Two AA cells lie side by side, 14.6 mm apart and facing opposite ways. This part joins the plus of one to the minus of the other. Nothing else is wired to it, and it carries up to 0.75 A.

Heights count from its lower edge, widths from midway between the cells. The cell axes are at 7.3 mm to each side and 7.25 mm up. One side meets a plus button about 5.5 mm across; the other carries a soldered coil spring, 4.6 mm across. Each cell pushes with 4 to 6 N toward a plastic wall behind the part.

The housing offers a slot 0.34 mm thick, 24.56 mm long and 2.3 mm high, entered from below. Above it, ribs stand 11.3 mm to each side of the middle. No screw or glue is allowed. Yearly need: 600,000.

Joining two cells needs two touching faces and a path between them, all in one plane, so a flat stamping is enough. It is 0.3 mm DC01 steel, nickel-plated so that the spring solders well and the faces stay clean.

A bar 24.6 mm long fills the slot. A 0.25 mm barb at each end grips the plastic, and the shoulders beside the plates stop at the slot's top.

Two plates, each 7 mm wide, stand centred on the cells and reach 10.9 mm up. That covers the button, whose top edge is at about 10 mm, and gives the spring a full seat. Their outer edges are at 10.8 mm, 0.5 mm inside the ribs.

Between the plates the bar is 4.3 mm high. There is no solder lug, as no lead ends here.

The model, in FreeCAD:

```python
"""Bridge contact."""

import math
import FreeCAD as App
import Part
from FreeCAD import Vector

CELL_Y = (-48.2, -33.6, -19)
CONTACT_T, CONTACT_BAR, CONTACT_W, CONTACT_TOP = 0.3, 2.3, 7, 10.9
CONTACT_BARB = ((0, 0.5), (0.25, 0.5), (0, 1.5))


def whole(half):
    """An outline that is symmetric about x = 0, from its half at positive x."""
    return (*half, *((-p[0], *p[1:]) for p in reversed(half) if p[0]))


def outline(points):
    """A closed wire of lines and corner arcs; a third number is the radius of a square corner."""
    at = [Vector(p[0], p[1], 0) for p in points]
    corners = []
    for k, p in enumerate(points):
        if len(p) > 2:
            a = (at[k - 1] - at[k]).normalize() * p[2]
            b = (at[(k + 1) % len(at)] - at[k]).normalize() * p[2]
            corners.append([at[k] + a, at[k] + (a + b) * (1 - math.sqrt(0.5)), at[k] + b])
        else:
            corners.append([at[k]])
    edges = []
    for corner, following in zip(corners, corners[1:] + corners[:1]):
        if len(corner) > 1:
            edges.append(Part.Arc(*corner).toShape())
        edges.append(Part.LineSegment(corner[-1], following[0]).toShape())
    return Part.Wire(edges)


def contact_width():
    return CONTACT_W + 3 + CELL_Y[1] - CELL_Y[0]


def contact_outline():
    """A barbed bar along x, with a plate toward +y for each cell."""
    reach, half = contact_width() / 2, CONTACT_W / 2
    middle = (CELL_Y[1] - CELL_Y[0]) / 2
    edge = ((reach, 0), *((reach + out, y) for out, y in CONTACT_BARB), (reach, CONTACT_BAR), (middle + half, CONTACT_BAR, 0.4), (middle + half, CONTACT_TOP, 1.5))
    inner = ((middle - half, CONTACT_TOP, 1.5), (middle - half, CONTACT_BAR + 2, 1))
    return whole(edge + inner)


plate = Part.Face(outline(contact_outline())).extrude(Vector(0, 0, CONTACT_T))

result = plate
Part.show(result)
```
